- Place: under the pedestal of a robot's arm, where a round drive housing passes down through the deck.
- Datum: the housing's axis, at the deck's top face, x forward.
- Housing: 66 mm across, fixed, lowered in from above after this piece is in place.
- Deck hole: 90 mm.
- A bundle of four loose wires, about 5.5 mm wide, goes down beside the housing at x = −40.
- Room: a 17 mm connector stands on the deck at (−40, 72).
- Task: close the ring-shaped opening against dust. It carries no load.
- One per robot, 150 a year.

The opening is 12 mm wide all round, and the housing arrives later and may sit slightly off centre. A flexible lip copes with that better than a rigid ring. I cut a flat disc from 1.5 mm NBR sheet by laser, which needs no mould.

The hole is 65.4 mm, 0.6 less than the housing, so the rubber hugs it as it comes down. Outside, 110 mm gives a 10 mm band on the deck for glue and stays well clear of the connector.

The wires get an 8 mm wide notch that runs from the centre hole out to x = −44. It passes the bundle with about 1 mm on each side, and since it is open to the hole, wires can be laid in from the side. It leaves a small gap round them, which I accept for dust under a closed pedestal.

CAD program (build123d, mm):

```python
"""Deck collar."""

import math
from build123d import *

COLLAR_D = 110
COLLAR_T = 1.5
ARM_SOCKET_AT = (-40, 72)
DRUM_D = 66
CABLE_WAY = 8
UP = (Align.CENTER, Align.CENTER, Align.MIN)
DOWN = (Align.CENTER, Align.CENTER, Align.MAX)


def polar(radius, angle, centre=(0, 0)):
    return centre[0] + radius * math.cos(math.radians(angle)), centre[1] + radius * math.sin(math.radians(angle))


def wrap(circles):
    """The face inside a band laid anticlockwise round circles (x, y, r); a negative r lies outside the band."""
    headings = []
    for a, b in zip(circles, circles[1:] + circles[:1]):
        headings.append(math.degrees(math.atan2(b[1] - a[1], b[0] - a[0]) + math.asin((a[2] - b[2]) / math.dist(a[:2], b[:2]))))
    edges = []
    for k, (x, y, r) in enumerate(circles):
        come, go, after = headings[k - 1], headings[k], circles[(k + 1) % len(circles)]
        sweep = (go - come) % 360 if r > 0 else -((come - go) % 360)
        if r:
            edges.append(Edge.make_three_point_arc(*(polar(r, come + sweep * f - 90, (x, y)) for f in (0, 0.5, 1))))
        edges.append(Edge.make_line(polar(r, go - 90, (x, y)), polar(after[2], go - 90, after)))
    return Face(Wire(edges))


def holes(points, diameter, plane=Plane.XY, depth=None):
    """Plain holes at points of a plane, down from it or right through."""
    with Locations(*[plane * Pos(*p) for p in points]):
        Cylinder(diameter / 2, depth or 2000, align=DOWN if depth else Align.CENTER, mode=Mode.SUBTRACT)


with BuildPart() as collar:
    Cylinder(COLLAR_D / 2, COLLAR_T, align=UP)
    holes([(0, 0)], DRUM_D - 0.6)
    extrude(wrap([(x, 0, CABLE_WAY / 2) for x in (ARM_SOCKET_AT[0], 0)]), COLLAR_T, mode=Mode.SUBTRACT)

result = collar.part
```
